A toy excavator's engine body needs a dark cover panel on its left side, pushed on by a child without tools. Positions are behind the turning axis and above the deck floor. The body's wall runs from 16 to 91 mm back. It leans in by 1° up to a height of 13.5 mm, then slopes in to 2 mm at 21 mm. It is 1.5 mm thick and hollow behind. At its foot the deck floor reaches 1.1 mm further out. Louvres that must stay visible lie from 21 to 48 mm back, between 14.2 and 20.6 mm high.

The wall has six-sided holes, 2.4 mm across, at 26 and 40 mm back (9.5 mm high), 56 mm back (3.4 mm high) and 76 mm back (8 mm high). The panel carries no load but must not come off when picked at. 60,000 a year.

The panel has to lie flat on a wall with a bend in it, so its back follows both slopes and the skin keeps about 1.5 mm all the way up. It is moulded in ABS, with the parting following the same bent surface.

Along the louvres the top edge stays at 12.6 mm, which leaves them 1.6 mm clear. Behind them the panel dips to 6.8 mm, then rises to 19.6 mm, over the shoulder.

Four round pegs of 2.48 mm press into the 2.4 mm holes. A press fit in a 1.5 mm wall is short, so each peg is 2.8 mm long and ends in a ring of 2.6 mm that comes out behind the wall. The ring is ramped both ways, so it strips from the mould and the panel can still be pulled off on purpose. The outer edges are bevelled by 0.8 mm, which gives a picking fingernail less to catch. Only the bottom edge stays square: it stands on the deck floor and overhangs it by 0.4 mm, so there the pegs alone must resist a nail. Three grooves decorate the front part. They are cut to one level in a leaning face, so their depth falls from 0.42 mm at the bottom to 0.34 mm at the top.

The model, in FreeCAD:

```python
"""Left panel: the right one mirrored at the end, so that its outside faces -Z. X runs from the turning axis, Y from the deck floor."""

import math
import FreeCAD as App
import Part
from FreeCAD import Vector

WALL = 1.5
DRAFT = 1.0
TRIM_PEG = 2.4
TIGHT = 0.08  # a pressed peg is this much larger than its socket
RING, RING_LONG = 0.2, 0.9  # a peg that comes out beyond its socket ends in a ring this much larger
LEAD = 0.3  # lead-in chamfers
BODY_FRONT = -16
BODY_CORNER = -91.4
WAIST = 13.5
SHOULDER = 21
SHOULDER_IN = 2
PANEL = [(-19, 0), (-19, 12.6), (-44, 12.6), (-47.5, 6.8), (-66, 6.8), (-72.5, 19.6), (-81.5, 19.6), (-82, 0)]
BEVEL, RECESS = 0.8, 0.45  # of the outer edges; of the grooves, below the level Z = WALL
SLATS, SLAT_FIRST, SLAT_PITCH, SLAT_HIGH, SLAT_RUN, SLAT_STAGGER = 3, 1.6, 1.9, 1, (-24, -45.2), 1.2
PANEL_PEGS = [(-26, 9.5), (-40, 9.5), (-56, 3.4), (-76, 8)]


def lean(height, angle=DRAFT):
    """How far a drafted wall leans in over its height."""
    return abs(height) * math.tan(math.radians(angle))


def polygon(points):
    """A closed wire through the points."""
    return Part.makePolygon(points + points[:1])


def groove(front, end, y):
    """A slanted-ended groove, narrowing by 10 degrees towards its floor."""
    slope = 0.7 / SLAT_HIGH
    sections = []
    for z, inset in ((WALL, 0), (WALL - RECESS, lean(RECESS, 10))):
        low, high = inset, SLAT_HIGH - inset
        rear = end + inset * math.hypot(1, slope)
        sections.append(polygon([
            Vector(front - inset, y + low, z),
            Vector(front - inset, y + high, z),
            Vector(rear + slope * high, y + high, z),
            Vector(rear + slope * low, y + low, z),
        ]))
    return Part.makeLoft(sections, True, True)


def ringed_peg(socket_size, at, start, end):
    """A pressed peg whose ring comes out behind the wall that grips it. The ring is ramped both ways, so that it strips from the mould."""
    r, ring = (socket_size + TIGHT) / 2, (socket_size + RING) / 2
    back, crest = (end - math.copysign(by, end - start) for by in (RING_LONG, RING_LONG - LEAD))
    profile = [(0, start), (r, start), (r, back), (ring, crest), (r - LEAD, end), (0, end)]
    face = Part.Face(polygon([Vector(x, 0, z) for x, z in profile]))
    peg = face.revolve(Vector(0, 0, 0), Vector(0, 0, 1), 360)
    return peg.translated(Vector(at[0], at[1], 0))


TRIM_DEPTH = 2.8  # of the pegs


def make_right_panel():
    """A bevelled plate that lies on the body's wall and shoulder; X forward, Y up, Z outward from that wall."""
    wall, (front, rear) = [(0, 0), (-lean(WAIST), WAIST), (-SHOULDER_IN, SHOULDER)], SLAT_RUN
    section = wall + [(z + WALL, y) for z, y in wall[::-1]]
    plate = Part.Face(polygon([Vector(BODY_FRONT, y, z) for z, y in section]))
    plate = plate.extrude(Vector(BODY_CORNER - BODY_FRONT, 0, 0))
    outline = Part.Face(polygon([Vector(x, y, -3) for x, y in PANEL])).extrude(Vector(0, 0, 6))
    panel = plate.common(outline).removeSplitter().Solids[0]

    outside = [f for f in panel.Faces if f.normalAt(0, 0).z > 0.9]
    edges = [e for f in outside for e in f.Edges
             if e.CenterOfMass.y > 0.1 and abs(e.CenterOfMass.y - WAIST) > 0.01]
    panel = panel.makeChamfer(BEVEL, edges)

    for k in range(SLATS):
        y, end = SLAT_FIRST + k * SLAT_PITCH, rear + k * SLAT_STAGGER
        panel = panel.cut(groove(front, end, y))
    pegs = [ringed_peg(TRIM_PEG, at, 0, -TRIM_DEPTH) for at in PANEL_PEGS]
    return panel.multiFuse(pegs).removeSplitter()


part = make_right_panel()

result = part.mirror(Vector(0, 0, 0), Vector(0, 0, 1))
Part.show(result)
```
